Three motor leads pass from a hot winding up through an opening in an aluminium housing. Vibration would chafe them on its edge.

- Opening: 18 x 8 mm with round ends. The wall is 4.0 mm thick in the middle and 4.7 mm at the ends.
- Leads: 2.4 mm over the insulation, side by side, 4 mm apart.
- On top, a sealed box covers the opening; its wall stands 1.25 mm from one long edge.
- Below, about 8 mm is free under the housing's top face.
- It must stay in place by itself while the leads are drawn through and soldered. It needn't seal.
- Lasting temperature about 100 °C, more near the winding.
- 12,000 a year.

Silicone stands the winding's heat and is soft against the insulation, so I press the sleeve in a simple mould.

It is 18.2 x 8.2 mm outside, 0.2 mm larger than the opening. That squeeze alone doesn't surely hold it: a simple mould keeps silicone only to about ±0.2 mm, so the smallest sleeves sit loose, and leads drawn upward can lift them out. So a lip runs round its lower end, 0.8 mm wider than the opening on every side, with its upper face 4.9 mm below the collar. The lip catches under the wall. The sleeve reaches 6.4 mm down, past the wall's lower edge all round, and about 1.6 mm stays free beneath it. A 1 mm bevel at the lower end narrows the lip's tip to 17.6 x 7.6 mm, so that it starts in the opening. Silicone gives enough for the lip to be pulled out of the mould and pushed through the opening.

The clear opening is 16 x 6 mm. The three leads take up 10.4 x 2.4 mm, so they go through easily.

A collar 1.5 mm thick keeps it from dropping in and covers the upper edge. It stands out 0.9 mm all round, which leaves about 0.3 mm to the box's wall.

The model, in CadQuery:

```python
"""Lead sleeve. Lines the slot in the housing; its collar lies on the top, at Z = 0, and its lip catches under the wall."""

import cadquery as cq

lead_slot_l = 18
lead_slot_w = 8
sleeve_wall, sleeve_l, sleeve_collar = 1, 6.4, 0.9
lip_depth, lip_reach, lip_lead = 4.9, 0.8, 1  # the lip begins below the wall, which is 4.7 thick at the slot's ends; its bevel starts it in the slot

body = cq.Workplane("XY").slot2D(lead_slot_l + 0.2, lead_slot_w + 0.2, 90).extrude(-lip_depth)
lip = (
    cq.Workplane("XY")
    .workplane(offset=-lip_depth)
    .slot2D(lead_slot_l + 2 * lip_reach, lead_slot_w + 2 * lip_reach, 90)
    .extrude(lip_depth - sleeve_l)
    .faces("<Z")
    .edges()
    .chamfer(lip_lead)
)
collar = (
    cq.Workplane("XY")
    .slot2D(lead_slot_l + 2 * sleeve_collar, lead_slot_w + 2 * sleeve_collar, 90)
    .extrude(1.5)
)
opening = (
    cq.Workplane("XY")
    .slot2D(lead_slot_l - 2 * sleeve_wall, lead_slot_w - 2 * sleeve_wall, 90)
    .extrude(sleeve_l, both=True)
)
sleeve = body.union(lip).union(collar).cut(opening)

result = sleeve
```
